- Two of these plates, one below and one above, hold the roots of a drone propeller's two folding blades. One design must serve both places.
- Datum: the rotor axis. The motor offers a 4 mm pilot, 2 mm high, and two M3 threads 12 mm apart, in line with the blades.
- Each blade turns on a 4 mm shoulder bolt, 26 mm from the axis. Its root is a disc 15 mm across.
- The screws into the motor sit under the upper plate and must be tightened with the propeller assembled, using a 2 mm hexagon key.
- Top speed 5,400 rpm. Worst pull along one plate: 450 N, half from a blade's centrifugal force and half from lift.
- Outdoors, dusty. 300 a year.

All the holes lie on one line, so the plate is a flat strip with round ends, laser cut from 2 mm 6061 sheet. It is 15 mm wide, like the blade roots, and 67 mm long.

The weakest section is at a 4.1 mm hole: (15 - 4.1) x 2 = 22 mm², so 450 N gives about 21 MPa. That is low enough for a load that comes back with every flight.

The middle hole is 4.1 mm and centres the lower plate on the pilot. The bolt holes are also 4.1 mm, close on the 4 mm shoulders. The two 3.4 mm holes pass the M3 screws in the lower plate. In the upper plate the same holes let the key through to the screw heads, so one drawing covers both places. Tumbling rounds the cut edges before anodising.

The model, in build123d:

```python
"""Blade plate."""

from build123d import *

CLEAR = {1.6: 1.8, 2: 2.4, 2.2: 2.5, 2.5: 2.9, 3: 3.4, 4: 4.5, 5: 5.5, 6: 6.6}
SHAFT_D = 4
BLADE_PIN = 26
PROP_SCREWS = 12
BLADE_PLATE_T = 2
BLADE_PLATE_W = 15
BLADE_HOLE = 4.1

with BuildPart() as plate:
    with BuildSketch():
        SlotCenterToCenter(2 * BLADE_PIN, BLADE_PLATE_W)
        Circle((SHAFT_D + 0.1) / 2, mode=Mode.SUBTRACT)
        with GridLocations(PROP_SCREWS, 0, 2, 1):
            Circle(CLEAR[3] / 2, mode=Mode.SUBTRACT)
        with GridLocations(2 * BLADE_PIN, 0, 2, 1):
            Circle(BLADE_HOLE / 2, mode=Mode.SUBTRACT)
    extrude(amount=BLADE_PLATE_T)

result = plate.part
```
